We need a cover that keeps pesticide and wash water off a 68 V power board hung under a drone's deck. Measure down from the deck's underside, and y along the board from its middle.

The board is 44 × 188 × 3.2 mm, with corners of 4 mm radius, and starts 13 mm down. Three power sockets stand on it at y −72, −41 and 72. Their plug bodies are 35 × 17 mm, long side across the board, and their rubber seals, 40 × 21 mm outside, end 31 mm down, where they must be pressed on. One rubber seal with two thin leads fits a 14 mm hole at y 0, and a breather and drain valve fits an 8 mm hole in a 2 mm wall.

The deck has M4 threads at y ±105 and a 3 mm foam ring above the board's edge, 52 × 200 mm outside and 39 × 183 mm inside, that seals when squeezed to 2 mm. The cover must come out downward through a 52 × 226 mm round-ended hatch. Up to 350 A passes inside, so it must not feed a fire. 400 a year.

A fire-safe tub with five shaped openings, 400 times a year, suits injection moulding in PC-ABS V0. Walls and floor are 2 mm, with 1° of draft and rounded edges.

At its mouth the tub is 50 × 194 mm outside, which leaves about 0.75 mm round the board farther in. With its two ears it is 222 mm long, so it still passes the hatch. The floor's inner face lies 30.5 mm down, and the sockets' seals end at 31 mm, so it squeezes them by 0.5 mm. At 31 mm it would touch them but not press on them, and water could get in round the plugs. Its three openings are 36 × 18 mm, 0.5 mm larger all round than the plugs.

Each ear has a round foot 2 mm high that stands on the deck. The M4 screws therefore pull up solid, and the foam is squeezed from 3 to 2 mm. They are tightened to 0.5 N m, which gives about 0.6 kN, or 21 MPa under a 7.6 mm button head. The 2 N m that an M4 screw takes in metal would put 85 MPa there and crush the plastic, which yields at about 55 MPa. The drain is in the floor at y 34, between the lead seal and a plug, so water leaves at the lowest face.

CAD program (OpenSCAD, mm):

```openscad
// Board box. z points down from the deck's underside. Its floor squeezes the seals of the three power sockets by 0.5 mm.

$fn = 96;
eps = 0.01;

FOAM_SEAT = 2;
BOARD_W = 44;
BOARD_L = 188;
BOARD_R = 4;
BOARD_PLUGS = [-72, -41, 72];
PLUG_BODY = [17.5, 8.5];

// sealed box round the board
BOX_WALL = 2;
BOX_ROOM = 1;
BOX_DEEP = 32.5;
BOX_EAR = 105;
BOX_EAR_T = 5;
BOX_LEAD = 14;
BOX_DRAFT = 1;

// it breathes and drains through a plug in its floor
DRAIN_Y = 34;
DRAIN_D = 8;

SIDES = [-1, 1];
BOX_HALF = [BOARD_W / 2 + BOX_ROOM + BOX_WALL, BOARD_L / 2 + BOX_ROOM + BOX_WALL];

module centred(half, r) {
    offset(r) square(2 * [half.x - r, half.y - r], center = true);
}

module slot(length, width) {
    hull()
        for (s = SIDES)
            translate([0, s * (length - width) / 2]) circle(d = width);
}

// One drafted corner post, rounded where it meets the floor.
module box_corner(r, top, round_r, below) {
    arc_z = top - round_r;
    arc_x = r - (arc_z - FOAM_SEAT) * tan(BOX_DRAFT) - round_r / cos(BOX_DRAFT);
    steps = 24;
    rotate_extrude()
        polygon([
            [0, FOAM_SEAT - below],
            [r + below * tan(BOX_DRAFT), FOAM_SEAT - below],
            for (i = [0:steps])
                let (a = BOX_DRAFT + (90 - BOX_DRAFT) * i / steps)
                    [arc_x + round_r * cos(a), arc_z + round_r * sin(a)],
            [0, top]
        ]);
}

module box_body(wall = 0, below = 0) {
    r = BOARD_R + BOX_WALL - wall;
    hull()
        for (sx = SIDES, sy = SIDES)
            translate([sx * (BOX_HALF.x - wall - r), sy * (BOX_HALF.y - wall - r), 0])
                box_corner(r, BOX_DEEP - wall, 3 - wall, below);
}

// Opening through the floor of the box.
module floor_cut(y) {
    translate([0, y, BOX_DEEP - BOX_WALL - eps])
        linear_extrude(BOX_WALL + 2 * eps) children();
}

difference() {
    union() {
        box_body();
        translate([0, 0, FOAM_SEAT])
            linear_extrude(BOX_EAR_T - FOAM_SEAT) slot(2 * BOX_EAR + 12, 12);
        for (s = SIDES)
            translate([0, s * BOX_EAR, 0]) cylinder(d = 8.5, h = FOAM_SEAT + eps);
    }

    box_body(BOX_WALL, eps);

    for (y = BOARD_PLUGS)
        floor_cut(y) centred([PLUG_BODY.x + 0.5, PLUG_BODY.y + 0.5], 1);

    floor_cut(0) circle(d = BOX_LEAD);
    floor_cut(DRAIN_Y) circle(d = DRAIN_D);

    for (s = SIDES)
        translate([0, s * BOX_EAR, -eps]) cylinder(d = 4.5, h = BOX_EAR_T + 2 * eps);
}
```
